Two 8 mm steel cheeks, 138 mm apart over their outer faces, carry a swinging pallet hook on this part. Each cheek has an 18 mm reamed hole; the hook's sleeve runs on two 18 mm composite bushes, 17 mm long, whose middles are 13.5 mm inward of the cheeks' middles. When the hook meets its stop, one bush can bring 2.8 kN. The part must not creep out endways, must come out from either side for service in a dusty hall, and is needed 60 times a year.

Composite bushes want a smooth, hard-wearing partner, so the pin is C45, faced to length and ground to 17.96 mm. The 0.04 mm of play lets it slide through cheeks and bushes by hand. Zinc plating keeps rust away, but zinc is soft: it rubs off where the bushes run, and they then wear much sooner. Before the pin is made, the zinc must give way to hard chrome, 0.02 mm thick and ground to the same 17.96 mm, with the threads masked.

It is 138 mm long, flush with both cheeks. Each end has an M12 thread, 20 mm deep, for a screw with a large washer that covers the cheek's hole. The pin then can't move endways, and either screw can come out first. A shoulder on the pin would allow removal from one side only.

The threads hollow the pin where the bushes load it. Bending there is 2800 × 13.5 = 38 N m. The ring that remains around a 12 mm hole has a modulus of 455 mm³, so the stress is 83 MPa, which C45 carries easily. Chamfers of 0.5 mm lead the ends into the bushes.

The model, in OpenSCAD:

```openscad
// Pivot pin.

$fn = 96;

LEAD = 0.5;  // lead-in of seats and pins
CHEEK_T = 8;
CHEEK_Y = 65;
PIVOT_PIN = 18;
PIN_PLAY = 0.04;  // pins in reamed holes and bushes
PITCH = 1.75;  // M12
CORE = 10.2;  // M12

PIVOT_PIN_L = 2 * CHEEK_Y + CHEEK_T;
PIVOT_PIN_THREAD = 20;

eps = 0.01;

module blind_hole(d, depth) {
    translate([0, 0, -depth])
        cylinder(d = d, h = depth + eps);
}

// A blind thread, drilled three pitches deeper.
module tapped_hole(d, depth) {
    blind_hole(d, depth);
    blind_hole(CORE, depth + 3 * PITCH);
}

module pivot_pin() {
    r = (PIVOT_PIN - PIN_PLAY) / 2;
    h = PIVOT_PIN_L / 2;

    difference() {
        rotate_extrude()
            polygon([
                [0, -h],
                [r - LEAD, -h],
                [r, -h + LEAD],
                [r, h - LEAD],
                [r - LEAD, h],
                [0, h]
            ]);
        for (turn = [0, 180])
            rotate([turn, 0, 0])
                translate([0, 0, h])
                    tapped_hole(12, PIVOT_PIN_THREAD);
    }
}

pivot_pin();
```
